This body carries the blades of a server drive's SAS plug (SFF-8482 and SFF-8680), 500,000 a year, and takes a 50 N push along y and soldering at 250 °C; x runs from the drive's centreline, y inward from its end, z from its mounting face. The plug is centred at x −4.8, its tongue 33.4 by 1.23 mm, from y −0.3 to 4.6, mid-height z 3.5, between guides 37.2 mm apart; it holds 22 blades 0.84 mm wide below, at 1.27 mm pitch in groups of 15 and 7, and seven 0.5 mm wide above, at 0.8 mm, all 0.2 mm thick. It fills a housing opening 52.8 mm wide about x 0, ending at y 7.15, and meets a board, underside z 4.1, with low-head M2 screws at (±24.4, 10) and 0.3 mm thick locks at (±24.4, 14.5), above a floor at z 1.7 and between columns at x ±27.6.

Soldering heat and thin walls call for PPS with 40% glass, injection-moulded along the mating direction, with a slide for the ears.

Two ears, 5.8 mm wide and 2.1 mm thick, reach back under the board. The one nearer the plug's centre takes 50 × 29.2 / 48.8 = 30 N. On the M2 shank, over the 1.3 mm seat, that is 30 / (2 × 1.3) = 12 MPa. A counterbore sinks the screw head, and the ears' lower outer edges are chamfered by 0.4 mm to clear the column roots.

The guide slots are funnelled and run 7.2 mm deep, through the back bar, so that the socket's posts do not bottom. One of them ends at an ear and leaves 0.8 mm strips beside it, the weakest place.

Each blade slot has 0.02 mm of play a side and a funnel at the back for pressing in. A plain block fills the rest of the housing opening, cored out to walls of 1.1 to 1.5 mm.

The model, in FreeCAD:

```python
"""Plug body."""

import math

import FreeCAD as App
import Part
from FreeCAD import Vector

SLIGHT_DRAFT = 1
FIT = 0.25  # a side, round the screw's head and beside the lock's prongs
FACE_Z = 0.5
WALL = 1.3
NOTCH_R = 0.5
PLUG_X, TIP_Y, ROOT_Y, BACK_Y, PLUG_TOP = -4.8, -0.3, 4.6, 6.9, 5.3
TONGUE_W, TONGUE_T, TONGUE_Z, TONGUE_LEAD = 33.4, 1.23, 3.5, 0.3
GUIDE_GAP, GUIDE_SLOT, GUIDE_SPAN, GUIDE_LEAD, GUIDE_EDGE = 37.2, 41.1, 42.7, 0.5, 0.2
POST_GAP = 35  # between the guide slots, where they pass the back bar
KEY_W, KEY_T, KEY_SLOT = 4.8, 2.35, (0.35, 1.6)
PITCH, PORT_GAP, WIDE, STRIP = 1.27, 6.35, 0.84, 0.2
FINE_PITCH = 0.8
FINE = 0.5
LONG_Y, SHORT_Y = 0.1, 0.6
LONG_PINS = "P3 P4 P5 P6 P7 P10 P12 P13 S1 S4 S7 S8 S11 S14".split()  # grounds, precharge and power-disable meet first
SLOT_PLAY = 0.02
SLOT_LEAD = 0.15
EAR_X, EAR_W, EAR_H, EAR_END, EAR_SCREW_Y, EAR_SEAT, EAR_CHAMFER = 24.4, 5.8, 2.1, 17, 10, 1.3, 0.4
LOCK_Y = 14.5
LOCK_T = 0.3
LOCK_W = 3
LOCK_H = 0.8
FORK_W = 1.3
HOLLOW, HOLLOW_X = (7.6, 2.4), 21
BOARD_HOLE = 2.2
PLUG_SCREW = (3.5, 0.6, 6)
PLUG_W, TONGUE_TOP = GUIDE_SPAN - 2 * PLUG_X, TONGUE_Z + TONGUE_T / 2
BLADE_Z = TONGUE_TOP - TONGUE_T
KEY_Z = TONGUE_TOP - KEY_T
BOARD_Z = TONGUE_TOP
EAR_Z = BOARD_Z - EAR_H
PLUG_POSTS, LOCKS = [[(-EAR_X, y), (EAR_X, y)] for y in (EAR_SCREW_Y, LOCK_Y)]
P1_X = PLUG_X + (14 * PITCH - PORT_GAP - 6 * PITCH) / 2
KEY_X = P1_X + PORT_GAP / 2
WIDE_PINS = {f"P{n}": P1_X - (n - 1) * PITCH for n in range(1, 16)} | {f"S{n}": P1_X + PORT_GAP + (7 - n) * PITCH for n in range(1, 8)}
FINE_PINS = {f"S{n}": KEY_X + (11 - n) * FINE_PITCH for n in range(8, 15)}


def box_from(x, y, z, width, length, height):
    """A box centred on x, that starts at y and z."""
    return Part.makeBox(width, length, height, Vector(x - width / 2, y, z))


def prism(points, direction):
    """The polygon through the points, extruded."""
    return Part.Face(Part.makePolygon(points + points[:1])).extrude(direction)


def rounded_rectangle(width, height, radius, z):
    """A wire round the z axis."""
    x, y = width / 2 - radius, height / 2 - radius
    arcs = [
        Part.makeCircle(radius, Vector(cx, cy, z), Vector(0, 0, 1), 90 * i, 90 * (i + 1))
        for i, (cx, cy) in enumerate([(x, y), (-x, y), (-x, -y), (x, -y)])
    ]
    edges = []
    for arc, following in zip(arcs, arcs[1:] + arcs[:1]):
        edges += [arc, Part.makeLine(arc.Vertexes[-1].Point, following.Vertexes[0].Point)]
    return Part.Wire(edges)


def contact_slots():
    """In through a funnel in the bar, and on as grooves in the tongue, whose ends shield the blades' edges."""
    slots = []
    for pins, width, z in (WIDE_PINS, WIDE, BLADE_Z), (FINE_PINS, FINE, TONGUE_TOP - STRIP):
        half = width / 2 + SLOT_PLAY
        for pin, x in pins.items():
            tip = LONG_Y if pin in LONG_PINS else SHORT_Y
            edge = [(tip, STRIP / 2), (BACK_Y - 2 * SLOT_LEAD, STRIP / 2), (BACK_Y, STRIP / 2 + SLOT_LEAD)]
            outline = edge + [(y, -h) for y, h in reversed(edge)]
            points = [Vector(x - half, y, z + STRIP / 2 + h) for y, h in outline]
            slots.append(prism(points, Vector(2 * half, 0, 0)))
    return slots


def guide_slots():
    """Funnelled on three sides, and open through the back bar, since the socket's posts stand proud of its face."""
    height, width = TONGUE_TOP - KEY_Z, (GUIDE_SLOT - POST_GAP) / 2
    slots = []
    for side in (-1, 1):
        x = PLUG_X + side * (POST_GAP + width) / 2
        slots.append(box_from(x, TIP_Y + GUIDE_LEAD, KEY_Z, width, BACK_Y - TIP_Y - GUIDE_LEAD, height))
        sections = []
        for y, lead in (TIP_Y + GUIDE_LEAD, 0), (TIP_Y, GUIDE_LEAD):
            left, right = x - width / 2 - lead, x + width / 2 + lead
            bottom, top = KEY_Z - lead, TONGUE_TOP + lead
            corners = [(left, bottom), (right, bottom), (right, top), (left, top), (left, bottom)]
            sections.append(Part.makePolygon([Vector(cx, y, cz) for cx, cz in corners]))
        slots.append(Part.makeLoft(sections, True))
    return slots


def ear_holes():
    """A counterbore for the screw and a stepped slot for the lock, from the underside of each ear."""
    holes = []
    for x, y in PLUG_POSTS:
        holes.append(Part.makeCylinder(BOARD_HOLE / 2, EAR_H, Vector(x, y, EAR_Z)))
        holes.append(Part.makeCylinder(PLUG_SCREW[0] / 2 + FIT, EAR_H - EAR_SEAT, Vector(x, y, EAR_Z)))
    for x, y in LOCKS:
        for length, height in (FORK_W + 2 * FIT, EAR_H), (LOCK_W + 2 * SLOT_PLAY, LOCK_H):
            holes.append(box_from(x, y - length / 2, EAR_Z, LOCK_T, length, height))
    return holes


# Back bar, end guides, and the blank that fills the base's cut-out
height = PLUG_TOP - FACE_Z
guide = [
    (GUIDE_GAP / 2, ROOT_Y),
    (GUIDE_GAP / 2, TIP_Y + GUIDE_LEAD),
    (GUIDE_GAP / 2 + GUIDE_LEAD, TIP_Y),
    (GUIDE_SPAN / 2 - GUIDE_EDGE, TIP_Y),
    (GUIDE_SPAN / 2, TIP_Y + GUIDE_EDGE),
]
blank = [
    (PLUG_X + GUIDE_SPAN / 2, TIP_Y + GUIDE_LEAD),
    (PLUG_W / 2, TIP_Y + GUIDE_LEAD),
    (PLUG_W / 2, BACK_Y),
    (-PLUG_W / 2, BACK_Y),
]
outline = [(PLUG_X - x, y) for x, y in reversed(guide)] + [(PLUG_X + x, y) for x, y in guide] + blank
plug = prism([Vector(x, y, FACE_Z) for x, y in outline], Vector(0, 0, height))
back_corners = [e for e in plug.Edges if e.BoundBox.YMin > BACK_Y - 0.01 and e.BoundBox.ZLength > height / 2]
plug = plug.makeFillet(NOTCH_R, back_corners)

ears = []
for x, _ in PLUG_POSTS:
    ear = box_from(x, BACK_Y - NOTCH_R, EAR_Z, EAR_W, EAR_END - BACK_Y + NOTCH_R, EAR_H)
    # Their outer edges clear the roots of the base's columns
    outer = [
        e
        for e in ear.Edges
        if abs(e.CenterOfMass.x) > EAR_X + EAR_W / 2 - 0.01 and e.CenterOfMass.z < EAR_Z + 0.01
    ]
    ears.append(ear.makeChamfer(EAR_CHAMFER, outer))
plug = plug.fuse(ears).cut(guide_slots()).cut(ear_holes())

# Tongue, and the bridge that keys it against SATA sockets
for x, width, thickness, lead in (PLUG_X, TONGUE_W, TONGUE_T, TONGUE_LEAD), (KEY_X, KEY_W, KEY_T, GUIDE_LEAD):
    blade = box_from(x, TIP_Y, TONGUE_TOP - thickness, width, ROOT_Y - TIP_Y, thickness)
    front = min(blade.Faces, key=lambda face: face.CenterOfMass.y)
    plug = plug.fuse(blade.makeChamfer(lead, front.Edges))
for i in range(-2, 3):
    plug = plug.cut(box_from(KEY_X + i * FINE_PITCH, TIP_Y, KEY_Z, *KEY_SLOT, TONGUE_LEAD if i else GUIDE_LEAD))

# Core-out of the blank
depth = BACK_Y - WALL
draft = depth * math.tan(math.radians(SLIGHT_DRAFT))
floor = rounded_rectangle(*HOLLOW, NOTCH_R, 0)
mouth = rounded_rectangle(HOLLOW[0] + 2 * draft, HOLLOW[1] + 2 * draft, NOTCH_R + draft, depth)
hollow = Part.makeLoft([floor, mouth], True)
hollow.Placement = App.Placement(
    Vector(HOLLOW_X, depth, (FACE_Z + PLUG_TOP) / 2), App.Rotation(Vector(1, 0, 0), 90)
)
plug = plug.cut(hollow).cut(contact_slots())

result = plug.removeSplitter()
Part.show(result)
```
